Please design the chain wheel for a pallet hoist's two cross shafts; each shaft carries four, and we build 40 hoists a year. The chain is 16B-1 (25.4 mm pitch, 15.88 mm rollers, plates 21 mm deep) and its two parallel runs must lie 138 mm apart. The shaft is 70 mm, ground, with a seat for a 20 x 12 key, 56 mm long.

Measured along the shaft from the chain's middle, there is 52 mm of room on one side, up to a ratchet wheel, and 25 mm on the other, up to a bearing. The chain pulls with 4.4 kN, and with twice that if its partner on the same shaft breaks. The wheel must not wander along the shaft. Splashes reach it, and it is lubricated with the chain.

Runs 138 mm apart call for 17 teeth: the pitch circle is 25.4 / sin(180°/17) = 138.2 mm. At 4.4 kN the wheel passes on 4.4 × 69 = 304 Nm.

The key decides the hub. Its straight part, 36 mm long and 4.5 mm high in the hub, sees 8.7 kN / 162 mm² = 54 MPa, and 108 MPa with one chain broken. C45 takes that and wears well against rollers. The hub therefore covers the whole 56 mm key: it starts flush with the 16 mm toothed rim and ends 48 mm from the chain's middle, inside the 52 available.

Its 105 mm diameter passes 6 mm under the chain's plates and leaves 12.6 mm of wall over the keyway. An M10 set screw there presses on the key and holds the wheel in place. It is turned from bar, the teeth milled, the keyway broached, then blackened. Lead-ins of 1 mm help it onto the shaft.

The teeth's sides lead the chain on. The chain is 17 mm wide inside, and square sides would leave it 0.5 mm a side right out to the tips, so links that come in slightly askew would land on the teeth's edges and wear them or ride up. Before the teeth are milled, both sides of the rim are therefore turned to a radius of 25 mm that takes 2.5 mm off each side at the tips. It leaves them 11 mm wide, with 3 mm of room a side.

CAD program (FreeCAD, mm):

```python
"""Hoist sprocket."""

import math
import FreeCAD as App
import Part
from FreeCAD import Vector


def polar(radius, *angles, about=(0, 0)):
    return [(about[0] + radius * math.cos(math.radians(a)), about[1] + radius * math.sin(math.radians(a))) for a in angles]


def pitch_radius(chain, teeth):
    return chain["pitch"] / 2 / math.sin(math.pi / teeth)


LEAD_IN = 1
CHAIN_16B = dict(pitch=25.4, roller=15.88, plate=21, inside=17, link=25.45, outside=32, eye=8.3, tooth=16, tip=5)
KEYS = {70: (20, 12, 7.5, 4.9), 60: (18, 11, 7, 4.4), 35: (10, 8, 5, 3.3)}
LARGE_HUB = dict(d=105, end=48, key=56, key_at=20, screw=10, screw_at=30)
HOIST_D = 70
HOIST_TEETH = 17
TOOTH_SIDE = (25, 2.5)  # the radius of the teeth's turned sides, and what it takes off each side at the tips
Z_DIR = Vector(0, 0, 1)


def chain_teeth(chain, teeth):
    """Roller seats, and flanks struck from the next seat's centre."""
    r, seat, step = pitch_radius(chain, teeth), round(0.51 * chain["roller"], 1), 360 / teeth
    tip, flank = r + chain["tip"], chain["pitch"] - seat
    here, there = (Vector(*p, 0) for p in polar(r, 0, step))
    corner = step - math.degrees(math.acos((tip**2 + r**2 - flank**2) / (2 * tip * r)))
    foot, top = here + (there - here).normalize() * seat, Vector(*polar(tip, corner)[0], 0)
    side = there + ((foot + top) * 0.5 - there).normalize() * flank
    under = [Vector(p.x, -p.y, 0) for p in (top, side, foot)]
    arcs = [under, (under[2], Vector(r - seat, 0, 0), foot), (foot, side, top), (top, *(Vector(*p, 0) for p in polar(tip, step / 2, step - corner)))]
    edges = []
    for k in range(teeth):
        turn = App.Rotation(Z_DIR, k * step)
        for arc in arcs:
            edges.append(Part.Arc(*(turn.multVec(p) for p in arc)).toShape())
    return Part.Face(Part.Wire(edges))


def rim_section(chain, teeth, width):
    """The turned rim (radius, height). Its sides curve in toward the tips, to lead the chain on."""
    (r, relief), half = TOOTH_SIDE, width / 2
    start = pitch_radius(chain, teeth) + chain["tip"] - math.sqrt(r**2 - (r - relief)**2)
    upper = [Vector(x, 0, z) for x, z in polar(r, 90, 75, 60, about=(start, half - r))]  # it runs on past the tips
    lower = [Vector(p.x, 0, -p.z) for p in upper[::-1]]
    edges = [
        Part.Arc(*upper).toShape(),
        Part.LineSegment(upper[2], lower[0]).toShape(),
        Part.Arc(*lower).toShape(),
    ]
    edges += Part.makePolygon([lower[2], Vector(0, 0, -half), Vector(0, 0, half), upper[0]]).Edges
    return Part.Face(Part.Wire(edges))


def lathe(profile):
    """Revolves the points (radius, height) about the Z axis."""
    points = [Vector(x, 0, z) for x, z in profile]
    return Part.Face(Part.makePolygon(points + points[:1])).revolve(Vector(0, 0, 0), Z_DIR, 360)


def keyway(d, low, top):
    w, _, _, depth = KEYS[d]
    return Part.makeBox(d / 2 + depth, w, top - low, Vector(0, -w / 2, low))


width = CHAIN_16B["tooth"]
hub = LARGE_HUB
bore = HOIST_D

top, low, r = hub["end"], -width / 2, bore / 2

# wider than the rim, whose turned section then sets the teeth's sides
rim = chain_teeth(CHAIN_16B, HOIST_TEETH).translated(Vector(0, 0, -width)).extrude(Vector(0, 0, 2 * width))
part = rim.common(rim_section(CHAIN_16B, HOIST_TEETH, width).revolve(Vector(0, 0, 0), Z_DIR, 360))
part = part.fuse(Part.makeCylinder(hub["d"] / 2, top)).removeSplitter()
part = part.cut(lathe([(0, low), (r + LEAD_IN, low), (r, low + LEAD_IN), (r, top - LEAD_IN), (r + LEAD_IN, top), (0, top)]))
part = part.cut(keyway(bore, low, top))
part = part.cut(Part.makeCylinder(hub["screw"] / 2, hub["d"], Vector(0, 0, hub["screw_at"]), Vector(1, 0, 0)))

result = part.removeSplitter()
Part.show(result)
```
